From the crossing of barrel and inlet axes (y to the tank, z up), this tap housing meets a tank nipple with an O-ring on an 11.8 mm groove floor, 1.5 mm cord, at y 27.5. The nipple starts at y 24.5, 13.9 mm across; its root is 14.9 mm across up to a clamping face at y 43, with two upright keys 1.9 mm wide. A captive nut with an 18.7 mm hole must pull the housing on. A plug with a 22 mm two-start thread, lead 6 mm, rises 3 mm; shut, its O-rings are at z 7.5 (15.7 mm groove, 2 mm cord) and z -7.5 (8.2 mm groove, 1.5 mm cord). Its lever, 10 mm wide from z 33.2 up, points to -x when shut, 15° towards the tank, and swings 178° round the front between stops under 15 N at 43 mm. A brass grooved pin, ISO 8746, 2 x 3 mm, is pressed in along x at y 6.8, z 4, its head on x 16.8. Below go hose of 15.9 mm bore, or an adapter with a 1:10 taper, 12.7 mm across at the spout's end. Water, ethanol and bleach run through at 0 to 80 °C; 20,000 a year.

So many bores and outside features in one piece, 20,000 times a year, suit injection moulding; PP withstands the liquids and springs.

The barrel's bore is 18.9 mm at the upper ring, a squeeze of 19%. It funnels into a 10.7 mm throat, which squeezes the lower ring 17%. One pin forms the throat, so no parting line crosses that seal.

The inlet ends in six fingers, 12.5 mm long and 1.7 mm thick, with 0.85 mm barbs. They spring in 0.7 mm to pass the nut: 1.5 x 1.7 x 0.7 / 9² is a strain of 2.2%, somewhat more for their arched section. Their slits take the keys.

The spout has an 18.6 mm bead, which stretches the hose 17%, and a tapered socket 8.5 mm deep for the adapter. A lug on the barrel stops the shut lever, and the top of a web on the other side stops the open one.

CAD program (build123d, mm):

```python
"""Spigot body."""

from math import radians, tan
from build123d import *

BARREL_R, BARREL_H, RING_R = 13.5, 32.2, 14.3
SPOUT_R, SPOUT_Z, BEAD_R, BEAD_H = 7.8, -17.5, 9.3, 2.6  # for 5/8 in hose
WEB_X, WEB_WALL, WEB_W, LUG_W, WEB_TOP, WEB_SLOPE = 16.8, 2.2, 6, 9, 35.8, 34
STOP_H = 3.6
SHUT_X, SHUT_Y, SHUT_H = (-16, -7), 11.4, 9  # the stop behind the shut lever
PIN_D = 2
PIN_Y = 6.8
PIN_Z = 4
STEM_D = 22
STEM_Z = 16
SEAL_R = 9.45
THROAT_R = 5.35
THROAT_Z = -6.5
PORT_D = 9.6  # its sill lies 1 below the tank's inside floor
SOCKET_R = 6.35
SOCKET_L = 8.5
SOCKET_TAPER = 0.05
INLET_R, INLET_END, BARB, BARB_L = 9.2, 43, 0.85, 3.5
FINGERS, FINGER_L, FINGER_BORE, SLIT_W = 6, 12.5, 15, 2.2
NIPPLE_R = 6.95
NIPPLE_L = 18.5
LEVER_L = 43
LEVER_W = 10
LEVER_Z = 33.2
LEVER_SHUT = -15
LEVER_SWING = 178
GLAND_Y = INLET_END - FINGER_L - 3


def rounded(corners, radii):
    with BuildSketch(mode=Mode.PRIVATE) as outline:
        Polygon(*corners, align=None)
        for corner, radius in zip(corners, radii):
            if radius:
                fillet(outline.vertices().sort_by_distance((*corner, 0))[0], radius)
    return outline.sketch


def trapezium(widths, ys):
    return [(-widths[0] / 2, ys[0]), (widths[0] / 2, ys[0]), (widths[1] / 2, ys[1]), (-widths[1] / 2, ys[1])]


def turned(corners, axis=Axis.Z):
    """A solid of revolution about Z or Y, from corners (radius, height) or (radius, height, fillet)."""
    with BuildPart() as ring:
        with BuildSketch(Plane.XZ if axis == Axis.Z else Plane.XY):
            add(rounded([c[:2] for c in corners], [sum(c[2:]) for c in corners]))
        revolve(axis=axis)
    return ring.part


def blade(width, ys, reach):
    """An upright blade through the inlet's axis that narrows a little to a round end: two of its slits."""
    with BuildPart() as solid:
        with BuildSketch():
            add(rounded(trapezium((width - (ys[1] - ys[0]) / 50, width), ys), [0.8, 0.8, 0, 0]))
        extrude(amount=reach + 1, both=True)
        add(turned([(0, ys[0]), (reach, ys[0]), (reach, ys[1]), (0, ys[1])], Axis.Y), mode=Mode.INTERSECT)
    return solid.part


def body_bore():
    """The barrel's inside, from the thread down through the funnel and the throat to the adapter's socket."""
    socket_top = SPOUT_Z + SOCKET_L
    return turned([(0, BARREL_H), (STEM_D / 2, BARREL_H), (STEM_D / 2, STEM_Z), (SEAL_R + 0.1, STEM_Z - 3), (SEAL_R - 0.1, 0.5),
                   (THROAT_R + 3, THROAT_Z + 3, 3), (THROAT_R, THROAT_Z, 1.2), (THROAT_R, socket_top), (SOCKET_R - SOCKET_L * SOCKET_TAPER, socket_top),
                   (SOCKET_R, SPOUT_Z), (0, SPOUT_Z)])


def inlet_bore():
    """The inlet's passage and the bore that the O-ring seals in; the ring passes free between the fingers and enters by a cone."""
    tip, slits, seal, fingers = INLET_END - NIPPLE_L - 0.3, INLET_END - FINGER_L, NIPPLE_R + 0.15, FINGER_BORE / 2
    return turned([(0, 0), (PORT_D / 2 - 0.05, 0), (PORT_D / 2 + 0.15, tip - 0.5), (seal - 0.05, tip, 0.5), (seal, slits - 1.5),
                   (fingers, slits - 0.2), (fingers + 0.1, INLET_END - 1), (fingers + 0.5, INLET_END), (0, INLET_END)], Axis.Y)


def inlet_slits():
    return [Rot(0, 360 * k / FINGERS, 0) * blade(SLIT_W, (INLET_END - FINGER_L, INLET_END), INLET_R + BARB + 0.5) for k in range(FINGERS // 2)]


def lever_room():
    """What hub and open lever take above the barrel; it gives the web its stop face."""
    with BuildPart() as room:
        with BuildSketch(Plane.XY.offset(BARREL_H)):
            Circle(STEM_D / 2 + 0.5)
        with BuildSketch(Plane.XY.offset(BARREL_H + 0.8)):
            Rectangle(2 * BARREL_R, LEVER_W, rotation=180 + LEVER_SHUT + LEVER_SWING, align=(Align.MIN, Align.CENTER))
        extrude(amount=15, taper=-0.6)
    return room.part


barb, inner, tube = INLET_END - BARB_L, WEB_X - WEB_WALL, PORT_D / 2 + 2.2
with BuildPart() as body:
    # Barrel, cone and beaded spout
    with BuildSketch(Plane.XZ) as half:
        with BuildLine():
            neck, r = SPOUT_Z + BEAD_H, BEAD_H / 2
            Polyline((BARREL_R - 0.7, -1.4), (RING_R, -0.6), (RING_R, 0.6), (BARREL_R, 1.4), (BARREL_R, BARREL_H), (0, BARREL_H), (0, SPOUT_Z), (BEAD_R - r, SPOUT_Z))
            ThreePointArc((BEAD_R - r, SPOUT_Z), (BEAD_R, SPOUT_Z + r), (BEAD_R - r, neck))
            Line((BEAD_R - r, neck), (SPOUT_R, neck))
            RadiusArc((SPOUT_R, neck), (BARREL_R - 0.7, -1.4), 21)
        make_face()
        fillet(half.vertices().group_by(Axis.Y)[-1].sort_by(Axis.X)[-1], 0.7)
    revolve(axis=Axis.Z)
    # Inlet; its end is slit into barbed fingers, which spring through the nut's lip and keep it
    add(turned([(0, 0), (tube, 0), (tube, GLAND_Y - 10), (INLET_R, GLAND_Y - 4), (INLET_R, barb), (INLET_R + BARB, barb),
                (INLET_R + BARB, barb + 1.2), (INLET_R - 0.2, INLET_END), (0, INLET_END)], Axis.Y))
    add(inlet_slits(), mode=Mode.SUBTRACT)
    # Stop for the shut lever
    with BuildSketch(Plane.XY.offset(LEVER_Z + 3)):
        Polygon((SHUT_X[0], 0), (SHUT_X[1], 0), (SHUT_X[1], SHUT_Y + 0.1), (SHUT_X[0], SHUT_Y), align=None)
        Rectangle(2 * LEVER_L, LEVER_W, rotation=LEVER_SHUT, mode=Mode.SUBTRACT)
    extrude(amount=-SHUT_H)
    # Web with two lugs; its sloping top stops the open lever
    with BuildSketch(Plane.YZ.offset(inner)):
        Polygon((0, -0.6), (LUG_W, 0), (LUG_W, 7.5), (WEB_W, 9.5), (WEB_W, 24), (LUG_W, 26), (LUG_W, WEB_TOP), (0, WEB_TOP), align=None)
    extrude(amount=WEB_WALL)
    with BuildSketch(Plane.XZ), Locations((SEAL_R, -0.6)):
        Rectangle(inner - SEAL_R, BARREL_H + 0.6, align=Align.MIN)
    extrude(amount=-WEB_WALL)
    with BuildSketch(Plane.XZ):
        tip = WEB_TOP + (WEB_X - SEAL_R) * tan(radians(WEB_SLOPE))
        Polygon((WEB_X, WEB_TOP), (SEAL_R, tip), (SEAL_R, tip - STOP_H), (WEB_X, WEB_TOP - STOP_H), align=None)
    extrude(amount=-LUG_W)
    with Locations(Plane((WEB_X, PIN_Y, PIN_Z), z_dir=(1, 0, 0))):
        Hole(PIN_D / 2 - 0.05, WEB_WALL)
    add([lever_room(), body_bore(), inlet_bore()], mode=Mode.SUBTRACT)

result = body.part
```
